Left leaf of a pair of guard doors on a milling machine, used twice per machine, so 240 a year. Origin: the pair's middle, the outer face, the tray rim's top. Sizes run to the left.

- Opening: side at 455, sill at 99, lower corner cut 97 at 45 degrees. Leaves end at 529.
- Two surface hinges, axis at 454 and 6 in front; M5 screws 12.5 from the axis, at 251 and 477, each ±12.5.
- Pane: 5 mm polycarbonate, 65 to 389 wide, 165 to 465 high, lower outer corner cut 83, bonded behind with 12 mm tape.
- Coded magnet above the sill: M4 at 67 and 103, 12 behind the face. It holds with 30 N.
- Bow handle: M6, 120 apart, near the free edge.
- Bolt keeper on the top edge: M4 at 12 and 22, 12 behind the face.
- Chips and coolant strike the inside.

A shallow pan of 2 mm DC01, laser-cut, folded and powder-coated, is stiff enough for a leaf of about 2.8 kg with its pane. The hinges sit 226 apart, so its weight pulls sideways on each with 27 · 230 / 226 = 27 N.

The leaf is 451.5 x 428 and clears sill and side by 2 mm. All five edges have a 20 mm flange. It stiffens the rim round the window and carries the magnet below and the bolt keeper above, both 12 behind the face.

The window is cut 296 x 272, with its lower outer corner slanted like the door's. That leaves a 14 mm lap for the 12 mm tape.

Hinge screws go into clinch nuts. The magnet sits on flush M4 studs, which leave the lower edge smooth where it passes the sill.

The part in FreeCAD (millimetres):

```python
"""Left door."""

import math
import FreeCAD as App
import Part
from FreeCAD import Vector

BACK = Vector(0, 1, 0)
UP = Vector(0, 0, 1)
DOWN = Vector(0, 0, -1)


def pm(size, about=0):
    return about - size, about + size


def grid(xs, ys, zs=(0,)):
    return [Vector(x, y, z) for x in xs for y in ys for z in zs]


CLEAR = {3: 3.4, 4: 4.5, 5: 5.5, 6: 6.6, 8: 9, 10: 11, 12: 13.5, 16: 17.5}
CLINCH = {4: 5.4, 5: 6.4}                # holes for self-clinching nuts
SHEET = 2
LOW = 529
SILL = 99
DOOR_HALF = 455
DOOR_CUT = 97
DOOR_GAP = 2
DOOR_DEEP = 20
WINDOW = (79, 375, 179, 451)
WINDOW_CUT = 75
HINGE_X = DOOR_HALF - DOOR_GAP / 2
HINGE_ZS = (251, 477)
HINGE_HOLE = 12.5
HANDLE_X, HANDLE_Z, HANDLE_PITCH = 36, 360, 120
BOLT_SCREWS = {-1: (12, 22), 1: (14, 68)}
BOLT_Y = 12
CATCH_X = 85
CATCH_PITCH = 36
MAGNET_Y = 12


def drill(shape, points, way, d, depth):
    return shape.cut([Part.makeCylinder(d / 2, depth, p, way) for p in points])


def prism(corners, length):
    return Part.Face(Part.makePolygon(corners + corners[:1])).extrude(BACK * length)


def flange(a, b, out, up, depth, t=SHEET):
    """A square flange on the edge a to b of a sheet's outer face: it runs on toward out and turns to up."""
    def at(x, y):
        return a + out * x + up * y

    def bend(r):
        c = r * math.sqrt(0.5)
        return Part.Arc(at(0, 2 * t - r), at(c, 2 * t - c), at(r, 2 * t)).toShape()

    section = Part.Wire([
        bend(2 * t),
        Part.makeLine(at(2 * t, 2 * t), at(2 * t, depth)),
        Part.makeLine(at(2 * t, depth), at(t, depth)),
        Part.makeLine(at(t, depth), at(t, 2 * t)),
        bend(t),
        Part.makeLine(at(0, t), at(0, 0)),
    ])
    return Part.Face(section).extrude(b - a)


def pan(points, depth, t=SHEET):
    """A panel facing -y from its (x, z) corners, anticlockwise, with a flange of the given depth behind each edge."""
    corners = [Vector(x, 0, z) for x, z in points]
    ways = [(b - a).normalize() for a, b in zip(corners, corners[1:] + corners[:1])]
    # the flat of the panel ends where the bends begin
    flat = []
    for k, (corner, way) in enumerate(zip(corners, ways)):
        turn = ways[k - 1].getAngle(way)
        flat.append(corner + way * (2 * t * math.tan(turn / 2)) + way.cross(BACK) * (2 * t))
    # neighbouring flanges stop short of each other
    flanges = [flange(a + way * 0.5, b - way * 0.5, BACK.cross(way), BACK, depth, t)
               for a, b, way in zip(flat, flat[1:] + flat[:1], ways)]
    return prism(flat, t).multiFuse(flanges).removeSplitter()


def hinge_holes(x, zs):
    return [Vector(x, 0, z + dz) for z in zs for dz in pm(HINGE_HOLE)]


def catch_holes(x, y, z):
    return grid(pm(CATCH_PITCH / 2, x), (y,), (z,))


def window_outline(hand):
    x0, x1, z0, z1 = WINDOW
    cut = WINDOW_CUT
    return [Vector(hand * x, 0, z) for x, z in ((x0, z0), (x1 - cut, z0), (x1, z0 + cut), (x1, z1), (x0, z1))]


def door_nuts(hand):
    return hinge_holes(hand * (HINGE_X - HINGE_HOLE), HINGE_ZS)


def bolt_screws(hand, z):
    return grid([hand * x for x in BOLT_SCREWS[hand]], (BOLT_Y,), (z,))


def door(hand):
    x0, x1, z0 = DOOR_GAP * 0.75, DOOR_HALF - DOOR_GAP, SILL + DOOR_GAP
    cut = DOOR_CUT - 1
    corners = [(hand * x, z) for x, z in ((x0, z0), (x1 - cut, z0), (x1, z0 + cut), (x1, LOW), (x0, LOW))]
    leaf = pan(corners[::hand], DOOR_DEEP)
    window = prism(window_outline(hand), SHEET)
    window = window.makeFillet(2, [e for e in window.Edges if e.BoundBox.YLength > SHEET / 2])
    leaf = leaf.cut(window)
    leaf = drill(leaf, door_nuts(hand), BACK, CLINCH[5], SHEET)
    leaf = drill(leaf, catch_holes(hand * CATCH_X, MAGNET_Y, z0), UP, 4, SHEET)  # for flush studs
    leaf = drill(leaf, grid((hand * HANDLE_X,), (0,), pm(HANDLE_PITCH / 2, HANDLE_Z)), BACK, CLEAR[6], SHEET)
    return drill(leaf, bolt_screws(hand, LOW), DOWN, CLEAR[4], SHEET)


result = door(-1)
Part.show(result)
```
